Cables and hoses cross the top of a robot's elbow and need a support there.

- Datum: midway between two M6 threads on a flat pad; they lie 25 mm ahead of it and 25 mm behind. The pad runs 12 mm outward, 34 mm inward, 39 mm ahead and 41 mm behind.
- A clip for a 25 mm bundle hangs below at 21 mm outward, 52 mm behind, on an M6 bolt.
- A guard rail is welded on 63 mm outward: on top at 74 to 77 mm behind, and at 60 to 80 mm ahead, where its lower corner drops to 23 mm below the datum.
- A ring of the housing, 113 mm radius, has its centreline 96 mm inward and 96 mm down; it spans 25 to 79 mm ahead.
- Posts of the housing rise 75 mm above the datum from 18 mm inward on, at 44 to 62 mm ahead and at 29 to 47 mm behind.
- Sideways push on the rail: 50 N, 44 mm up.
- Dust, splashes. Make 200 yearly.

One piece of 3 mm S235 sheet, cut by laser and bent once, reaches all these points, and it welds well to the rail. It is painted once the rail is on, as bare S235 would rust in the splashes.

The flat is 77 mm wide and 126 mm long. It lies on the pad and runs back under the rail's rear foot. Ahead of the pad the sheet bends down by 30° to meet the rail's low front end. There I cut it back to a tongue 41 mm wide along the outer edge; at full width it would touch the housing's ring.

A 50 N push at the top of the rail bends the sheet along the pad's 80 mm edge with 2.2 N m, or about 18 MPa. In front the rail holds only by a 23 mm seam on the tongue's edge; its middle lies about 13 mm below the datum, so if it takes the whole push, the sheet sees 2.9 N m there, or about 83 MPa, still far below the 235 MPa at which S235 yields.

Two 6.6 mm holes fix the shelf and a third takes the clip. Another 6.6 mm hole in the flat and two of 5.5 mm in the tongue are cut in the same pass.

CAD program (build123d, mm):

```python
"""Shelf."""

import math
from typing import NamedTuple
from build123d import *

X = Vector(1, 0, 0)
Y = Vector(0, 1, 0)
Z = Vector(0, 0, 1)
CUT = Mode.SUBTRACT
PITCH = {3: 0.5, 4: 0.7, 5: 0.8, 6: 1, 8: 1.25, 10: 1.5, 12: 1.75, 16: 2, 20: 2.5}
CLEARANCE = {3: 3.4, 4: 4.5, 5: 5.5, 6: 6.6, 8: 9, 10: 11, 12: 13.5, 16: 17.5, 20: 22}


def plane(at, way, across=None):
    """A plane through at that looks along way; its x is the product's X, or Y if it looks along X."""
    return Plane(origin=Vector(at), z_dir=way, x_dir=across or (Y if abs(way.X) > 0.9 else X))


class Holes(NamedTuple):
    """Holes that enter at the plane. kind: "tap" (size is the thread), "clear" (for that thread), "ream" or "drill"."""
    on: Plane
    spots: list
    kind: str
    size: float
    depth: float
    through: bool = False
    sunk: float = 0  # depth of the counterbore
    washer: bool = False  # the counterbore takes a washer
    fine: float = 0  # the pitch of a fine thread

    def pitch(self):
        return self.fine or PITCH[self.size]

    def places(self, lift=0):
        return [self.on.location * Pos(x, y, lift - self.sunk) for x, y in self.spots]

    def threads(self):
        return [thread(False, self.size, p.position, p.position - self.on.z_dir * self.depth, self.fine) for p in self.places()]


def thread(male, d, start, end, fine=0):
    return {"male": male, "d": d, "pitch": fine or PITCH[d], "from": list(Vector(start)), "to": list(Vector(end))}


SHELF_HOLES = Holes(plane(Z * 296, Z), [(-96, -150), (-96, -100)], "tap", 6, 12)


def outline(points):
    """A sketch through corners (x, y) or (x, y, radius)."""
    if sum(a[0] * b[1] - a[1] * b[0] for a, b in zip(points, points[1:] + points[:1])) < 0:
        points = points[::-1]
    corners, ends, edges = [Vector(p[0], p[1]) for p in points], [], []
    for k, (p, point) in enumerate(zip(corners, points)):
        back, on = (corners[k - 1] - p).normalized(), (corners[(k + 1) % len(points)] - p).normalized()
        radius, half = sum(point[2:]), math.radians(back.get_angle(on)) / 2
        ends.append((p + back * (radius / math.tan(half)), p + on * (radius / math.tan(half))))
        if radius:
            edges.append(Edge.make_three_point_arc(ends[-1][0], p + (back + on).normalized() * (radius / math.sin(half) - radius), ends[-1][1]))
    edges += [Edge.make_line(a[1], b[0]) for a, b in zip(ends, ends[1:] + ends[:1]) if (a[1] - b[0]).length > 1e-6]
    face = Face(Wire(edges))
    return Sketch([face if face.normal_at().Z > 0 else -face])


def slab(on, shape, low, high, edge=0, taper=0, mode=Mode.ADD):
    """Extrudes a sketch or a list of corners between two heights over a plane; edge rounds the rim at high."""
    with BuildPart(mode=Mode.PRIVATE) as part:
        extrude(on.offset(low) * (outline(shape) if isinstance(shape, list) else shape), amount=high - low, taper=taper)
        if edge:
            fillet(part.faces().sort_by(Axis(on.origin, on.z_dir * (high - low)))[-1].edges(), edge)
    add(part.part, mode=mode)


def block(x0, x1, y0, y1, z0, z1, edge=0, mode=Mode.ADD):
    with BuildPart(mode=Mode.PRIVATE) as part:
        with Locations((x0, y0, z0)):
            Box(x1 - x0, y1 - y0, z1 - z0, align=Align.MIN)
        if edge:
            fillet(part.edges(), edge)
    add(part.part, mode=mode)


def drum(d, low, high, on=Plane.XY, spots=((0, 0),), mode=Mode.ADD):
    with Locations(*[on.location * Pos(x, y, (low + high) / 2) for x, y in spots]):
        Cylinder(d / 2, abs(high - low), mode=mode)


def folded(on, section, thickness, low, high):
    """Sheet, bent along the plane's normal. section: the corners of its face; the metal lies to the left."""
    points = [Vector(*p) for p in section]
    lefts = [Z.cross(b - a).normalized() for a, b in zip(points, points[1:])]
    near, far = [section[0]], [tuple(points[0] + lefts[0] * thickness)[:2]]
    for p, a, b in zip(points[1:], lefts, lefts[1:]):
        inside, outside = 1.25 * thickness, 2.25 * thickness
        near_radius, far_radius = (outside, inside) if a.cross(b).Z > 0 else (inside, outside)
        near.append((p.X, p.Y, near_radius))
        far.append((*tuple(p + (a + b) * (thickness / (1 + a.dot(b))))[:2], far_radius))
    slab(on, [*near, section[-1], tuple(points[-1] + lefts[-1] * thickness)[:2], *far[::-1]], low, high)


AT_SHELF = Vector(-96, -125, 296)
AT_GUARD = Vector(-159, -51, 299)
SHELF_CLIP = (-21, 52)


def shifted(holes, origin):
    """The plane of a casting's holes, as seen from the origin of the piece that is screwed there."""
    return Plane(holes.on.origin - origin, holes.on.x_dir, holes.on.z_dir)


with BuildPart() as part:
    folded(Plane.YZ, [(-88, -25), (-45, 0), (81, 0)], 3, AT_GUARD.X - AT_SHELF.X, 14)  # the guard rail is welded to the outer edge in front, and on top of the flat behind
    block(-22, 20, -100, -38, -40, 10, mode=CUT)
    drum(CLEARANCE[6], 0, 3, shifted(SHELF_HOLES, AT_SHELF), SHELF_HOLES.spots, CUT)
    drum(CLEARANCE[6], 0, 3, spots=[SHELF_CLIP, (-50, 0)], mode=CUT)
    drum(CLEARANCE[5], -5, 8, plane((-42, -45, 0), Vector(0, -25, 43).normalized()), [(0, -17), (0, -39)], CUT)

result = part.part
```
